A diffusion pump's exhaust leaves its barrel level and must turn upward to the backing valve. This pipe makes the turn. Positions are x from the pump's axis and z from the barrel's foot.
- Lower end: butts on a level pipe, 30 mm outside and 26 mm bore, which ends at x = 78, z = 83.
- Upper end: stands upright at x = 140 in a flange socket 30.4 mm across, from z = 159 to 162.
- A water pipe wound to 30 mm inside is brazed round the middle of the turn. The elbow is threaded through this winding before it is fixed.
- A small baffle, 24 mm across, hangs in from the top down to z = 136 and must not touch.
- Condensed oil must drain back to the pump.
- Loads: atmosphere outside against vacuum, and 30 N for the valve, acting at x = 140.
- Yearly need: 200.

One bent tube does this without a joint in the middle, where the water pipe has to lie. It is stainless, 30 mm outside with a 2 mm wall, so it matches the level pipe for a butt weld and fills the winding.

The ends are 62 mm apart sideways. A bend radius of 60 mm uses nearly all of that and leaves 2 mm straight at the lower weld. It is two tube diameters, which a mandrel bender can make without flattening the bore. A gentle curve also lets the elbow thread through the winding and keeps the two close enough to braze.

Above the bend, 19 mm of straight tube takes in the 3 mm socket and most of the hanging baffle. The bend falls all the way, so oil runs back.

Strength decides nothing: the valve's 30 N at 62 mm, over a section modulus of 1,155 mm³, gives 1.6 MPa at the lower weld.

CAD program (OpenSCAD, mm):

```openscad
// Foreline elbow. The part's origin is the centre of its lower end,
// which lies at x = 78, z = 83 from the pump's axis and the barrel's foot.

$fn = 192;

WALL = 2;
ARM_D = 30;
ARM_Z = 83;
ARM_R = 60;
FORE_Z = 159;
FORE_SOCKET = 3;
ELBOW_LEAD = 2;
ELBOW_RISE = FORE_Z + FORE_SOCKET - ARM_Z - ARM_R;

module ring() {
    difference() {
        circle(d = ARM_D);
        circle(d = ARM_D - 2 * WALL);
    }
}

// The origin of the three lengths is the centre of the bend.
translate([ELBOW_LEAD, 0, ARM_R]) {
    // lead, along x
    translate([-ELBOW_LEAD, 0, -ARM_R])
        rotate([0, 90, 0])
            linear_extrude(ELBOW_LEAD)
                ring();

    // bend, from x up to z
    rotate([90, 0, 0])
        rotate([0, 0, -90])
            rotate_extrude(angle = 90)
                translate([ARM_R, 0])
                    ring();

    // rise into the foreline's socket
    translate([ARM_R, 0, 0])
        linear_extrude(ELBOW_RISE)
            ring();
}
```
